A percussion massage head shoots a hardened steel projectile, 5.94 mm across and 20 long, at about 20 m/s. It needs a guide that users swap by hand once worn.

Heights from the ledge that it stands on:
- Ledge with an 8 mm bore; round the guide's foot a 10.1 mm socket, 5.5 deep. Above that lies an open air chamber.
- Top seat of 10.05 mm bore from 130 up, with a rubber damper at 134.5 that should be pressed by 0.5.
- A 5 mm steel stem reaches up inside to 10.5, where it is struck.
- Air ahead of the projectile must escape into the chamber right up to the blow.
- Pressure 5 bar, slightly damp air.
- 100 a year plus spares.

Damp air and a part that people handle call for stainless steel, and 304 tube is stocked at 10 mm outside. Stock may run 0.1 mm over and would then jam in the 10.05 mm seat, so both ends are polished down to 10 mm at most. The tube is faced to 135 mm, which presses the damper by the 0.5 mm asked and so holds the tube down without a fastener. The bore is reamed to 6 mm from both ends, leaving the projectile 0.06 mm of play.

The escape holes are the one delicate choice. They are 2.5 mm, drilled right across 7.5 mm above the foot. Their lower edge clears the socket by 0.75 mm, and their upper edge stays 1.75 below the point of impact, so they are still open when the blow lands. Together they offer 9.8 mm², but the stem stands only 0.5 mm from their mouths, so the air enters them through 2 × π × 2.5 × 0.5 = 7.9 mm², a little less than the 8.6 mm² left round the stem. At 20 m/s the projectile drives the air through there at about 70 m/s, which costs some 0.1 bar, so they hardly brake it.

At 5 bar the 2 mm wall carries only about 1 MPa.

The tube carries a mark for the hand that changes it. Either end fits both socket and seat, and without a mark nothing shows that the holes belong at the foot. Upside down they lie at 127.5 mm, just under the top seat: the driving air escapes there, the air ahead of the projectile is shut in, and the blow fails. So an arrow 10 mm long, over the word UP, is engraved 0.2 mm deep and points away from the holes. The word is needed because a bare arrow could be taken for the way in, which is foot first. The mark runs from 112.5 to 126.5 mm. That is above the rim of the open barrel, at 109.5, so it can still be checked when the tube stands in place, and it ends 3.5 mm below the top seat.

The model, in CadQuery:

```python
"""Guide tube. It stands loose in the barrel, and is drawn out of it by hand, to be changed with the projectile after a million shots.
Heights count from the robot's tool flange, z up, so the ledge under the tube's foot lies at z = -164.5."""

import cadquery as cq

SENSOR_H = 35
BRACKET_H = 20
TONGUE_T = 14
BARREL_L = 110
NOSE_L = 10
CHAMBER_L = 104
GUIDE = 10
GUIDE_BORE = 6
ANVIL_T = 4
O_ROOM = 2.5
RETURN_D = 2.5
BRACKET_Z = -SENSOR_H - BRACKET_H
TONGUE_Z = BRACKET_Z + TONGUE_T
NOSE_Z = BRACKET_Z - BARREL_L - NOSE_L
ANVIL_Z = NOSE_Z + O_ROOM  # underside of the flange that carries the struck stem, between two squeezed O-rings
GUIDE_Z = (ANVIL_Z + ANVIL_T + 4, TONGUE_Z + 11.5)
RETURN_Z = BRACKET_Z - CHAMBER_L + 2  # air ahead of the projectile goes into the chamber here, and drives it back
MARK_Z, MARK_DEPTH = BRACKET_Z + 3, 0.2  # the mark begins just above the barrel's rim, where it shows while the tube stands in the open barrel


def ring_part(outer, inner, z0, z1):
    return cq.Workplane("XY", origin=(0, 0, z0)).circle(outer / 2).circle(inner / 2).extrude(z1 - z0)


def up_mark():
    """An arrow 10 long over the word UP, to be cut to an even depth into the tube's round."""
    core = cq.Workplane("XY", origin=(0, 0, MARK_Z - 1)).circle(GUIDE / 2 - MARK_DEPTH).extrude(16)
    return (
        cq.Workplane("XZ", origin=(0, 0, MARK_Z))
        .polyline([(-0.4, 4), (0.4, 4), (0.4, 11), (1.5, 11), (0, 14), (-1.5, 11), (-0.4, 11)]).close()
        .polyline([(-2.2, 0), (-0.4, 0), (-0.4, 3), (-0.9, 3), (-0.9, 0.5), (-1.7, 0.5), (-1.7, 3), (-2.2, 3)]).close()  # U
        .polyline([(0.4, 0), (0.9, 0), (0.9, 1.2), (2.2, 1.2), (2.2, 3), (0.4, 3)]).close()  # P
        .polyline([(0.9, 1.7), (1.7, 1.7), (1.7, 2.5), (0.9, 2.5)]).close()
        .extrude(GUIDE)
        .cut(core)
    )


return_holes = cq.Workplane("YZ", origin=(0, 0, RETURN_Z)).circle(RETURN_D / 2).extrude(GUIDE, both=True)
tube = ring_part(GUIDE, GUIDE_BORE, *GUIDE_Z).cut(return_holes).cut(up_mark())

result = tube
```
